- Opens the furrow of a potato planter. Tubers up to 52 mm drop in just behind it.
- Datum: tip of the flat point it stands on, at the point's top face, x rearward, z up. The point is a triangle, 85 mm long and 76 mm wide at the rear.
- A 16 mm round shank holds it from behind. The shank's axis leans 32 degrees forward going down, and ends at x = 68, z = 41.
- The assembly slides up and down past the tower, whose front is at x = 165. At the highest setting, a socket is 167 mm above the datum.
- Ground load is 400 N rearward, in abrasive soil with stones.
- 1,000 needed a year.

The shoe must part the soil, sit squarely on the point and hold the round shank. One folded plate does all three: 3 mm S355, laser-cut, bent once on the brake and painted after welding.

The wings stand at 90 degrees to each other. The ridge has an inside radius of 6 mm, two thicknesses, so the steel bends without cracking. The shank's 8 mm radius is larger, so the rod bears on both flat wings and not in the bend.

The ridge is 179 mm long and leans with the shank. The lower edge is cut so that the first 47 mm of each wing runs level with the point's top face. The wings are then about 75 mm apart inside, enough for a 52 mm tuber. From there the edge rises to a tip 122 mm out along the wing, which spreads the shoe to 185 mm.

Installed, the rear edges stand nearly upright at x = 157, 8 mm short of the tower. The shoe is 154 mm high, under the socket.

CAD program (FreeCAD, mm):

```python
"""Shoe, drawn with its ridge upright.

The origin is on the bend's axis at the ridge's top, and z runs up the ridge.
Installed, the ridge leans 32 degrees, its foot forward, and this origin lies
at x = 132, z = 150 from the brief's datum.
"""

import FreeCAD as App
import Part
from FreeCAD import Vector
from math import cos, radians, sin, sqrt, tan

RAKE = 32
SHOE_T = 3
SHOE_R = 6
SHOE_L = 179
WING_W = 47
WING_TIP = (122, -88)


def polar(r, angle):
    return Vector(r * cos(radians(angle)), r * sin(radians(angle)), 0)


def rolled(inner_r, thickness, width, wrap):
    """A band about z, open toward +x."""
    outer_r = inner_r + thickness
    start, end = 180 - wrap / 2, 180 + wrap / 2
    profile = Part.Wire([
        Part.Arc(polar(inner_r, start), polar(inner_r, 180), polar(inner_r, end)).toShape(),
        Part.LineSegment(polar(inner_r, end), polar(outer_r, end)).toShape(),
        Part.Arc(polar(outer_r, end), polar(outer_r, 180), polar(outer_r, start)).toShape(),
        Part.LineSegment(polar(outer_r, start), polar(inner_r, start)).toShape(),
    ])
    return Part.Face(profile).extrude(Vector(0, 0, width))


WING = [(0, 0), (0, -SHOE_L), (WING_W, WING_W * tan(radians(RAKE)) / sqrt(2) - SHOE_L), WING_TIP, (WING_W, 0)]

ridge = rolled(SHOE_R, SHOE_T, SHOE_L, 90)
ridge.translate(Vector(0, 0, -SHOE_L))

points = [polar(SHOE_R, 225) + polar(x, -45) + Vector(0, 0, z) for x, z in WING]
wing = Part.Face(Part.makePolygon(points + points[:1])).extrude(polar(SHOE_T, 225))
other_wing = wing.mirror(Vector(0, 0, 0), Vector(0, 1, 0))

result = ridge.multiFuse([wing, other_wing]).removeSplitter()
Part.show(result)
```
